A mains strip's cord must not pull on its cores. This part presses the cord onto a fixed saddle inside the strip. Heights in mm are from the saddle's top.

1. The saddle is 9 long (along the cord) and 30 wide. A tooth 0.6 high and 2 wide crosses its middle under the cord.
2. The cord is 8 across as bought; its standard allows 7.4 to 9.4. It lies on the saddle's centreline.
3. Two 2.9 x 13 tapping screws go into the saddle, 22 apart across the cord, with heads 5.5 wide.
4. Ribs of a cover pass at height 13.6.
5. The sheath is squeezed by 10 to 20% and withstands a 60 N pull. The grip must stay adjustable for a thinner cord.
6. Indoor use to 45 °C, flame-retardant; 10,000 a year.

The clamp is an arch with two feet, moulded in PBT-GF30 V0 for stiffness under steady screw load. It parts at the feet and has no undercut.

The throat is 10 mm wide and 7 mm high. On an 8 mm cord the feet therefore stand 1 mm above the saddle, and the screws can draw the clamp down further on a thinner one.

Two ribs, 0.9 mm deep and 4.5 mm apart, press the sheath on either side of the saddle's tooth. Seen along the cord, the gap left is 8 - 0.9 - 0.6 = 6.5 mm, a squeeze of 19%. The offset also kinks the sheath slightly, which helps against a pull.

The legs are 3 mm thick at the base, the crown 4 mm and the feet 3.2 mm. The top stands at 12 mm, which leaves 1.6 mm under the cover. A 9.4 mm cord lifts the clamp by about 1.1 mm and still clears, but it fills the throat, so its grip needs a test.

CAD program (FreeCAD, mm):

```python
"""Cord clamp. z = 0 is the underside of its feet, 1 mm above the saddle's top on an 8 mm cord; x runs along the cord."""

import math

import FreeCAD as App
import Part
from FreeCAD import Vector

SCREW_CLEAR = 3.2
CORD_D = 8
CLAMP_W, CLAMP_L, CLAMP_Y = 9, 30, 11
CLAMP_FOOT, CLAMP_LEG, CLAMP_CROWN = 3.2, 3, 4
CLAMP_BITE = 0.9
TAKE_UP = 1                                 # under the clamp's feet: the screws draw it down on a thinner cord
THROAT_W, THROAT_H = 10, CORD_D - TAKE_UP
CORNER_R = 1.5
TAPER = 1

ORIGIN = Vector(0, 0, 0)
Y_AXIS = Vector(0, 1, 0)
Z_AXIS = Vector(0, 0, 1)


def trapezoid_bar(width, height, angle, length):
    """Bar along x, centred on the z axis: a trapezoid standing on z = 0, with the given base angle."""
    inset = height / math.tan(math.radians(angle))
    x = -length / 2
    profile = Part.makePolygon([
        Vector(x, -width / 2, 0),
        Vector(x, width / 2, 0),
        Vector(x, width / 2 - inset, height),
        Vector(x, -width / 2 + inset, height),
        Vector(x, -width / 2, 0),
    ])
    return Part.Face(profile).extrude(Vector(length, 0, 0))


def arch_bar(width, height, radius):
    """Trapezoid bar with its top corners rounded."""
    bar = trapezoid_bar(width, height, 86, 2 * CLAMP_W)
    top_edges = [
        e for e in bar.Edges
        if e.BoundBox.ZMin > height - 0.01 and e.BoundBox.YLength < 0.01
    ]
    return bar.makeFillet(radius, top_edges)


throat = arch_bar(THROAT_W, THROAT_H, CORD_D / 2)
arch = arch_bar(THROAT_W + 2 * CLAMP_LEG, THROAT_H + CLAMP_CROWN, CORD_D / 2 + CLAMP_LEG)

foot = Part.makeBox(2 * CLAMP_W, CLAMP_L, CLAMP_FOOT, Vector(-CLAMP_W, -CLAMP_L / 2, 0))

# tapered outline: two crossed bars, with a quarter cone in each corner
outline_h = 2 * THROAT_H
corner_x = CLAMP_W / 2 - CORNER_R
corner_y = CLAMP_L / 2 - CORNER_R
lengthwise = trapezoid_bar(CLAMP_W, outline_h, 90 - TAPER, 2 * corner_y).rotated(ORIGIN, Z_AXIS, 90)
crosswise = trapezoid_bar(CLAMP_L, outline_h, 90 - TAPER, 2 * corner_x)
corner = Part.makeCone(
    CORNER_R, CORNER_R - outline_h * math.tan(math.radians(TAPER)), outline_h, ORIGIN, Z_AXIS, 90
)
corners = [
    corner.rotated(ORIGIN, Z_AXIS, turn).translated(Vector(x, y, 0))
    for x, y, turn in [
        (corner_x, corner_y, 0),
        (-corner_x, corner_y, 90),
        (-corner_x, -corner_y, 180),
        (corner_x, -corner_y, 270),
    ]
]
outline = lengthwise.multiFuse([crosswise] + corners).removeSplitter()

# two ribs bite into the sheath
rib = trapezoid_bar(2, CLAMP_BITE, 65, THROAT_W).rotated(ORIGIN, Z_AXIS, 90).rotated(ORIGIN, Y_AXIS, 180)
ribs = [rib.translated(Vector(x, 0, THROAT_H)) for x in (-CLAMP_W / 4, CLAMP_W / 4)]

screw_holes = [
    Part.makeCylinder(SCREW_CLEAR / 2, 2 * THROAT_H, Vector(0, y, 0))
    for y in (-CLAMP_Y, CLAMP_Y)
]

clamp = arch.fuse(foot).removeSplitter().common(outline).cut(throat)
clamp = clamp.multiFuse(ribs).removeSplitter()
for hole in screw_holes:
    clamp = clamp.cut(hole)

result = clamp.removeSplitter()
Part.show(result)
```
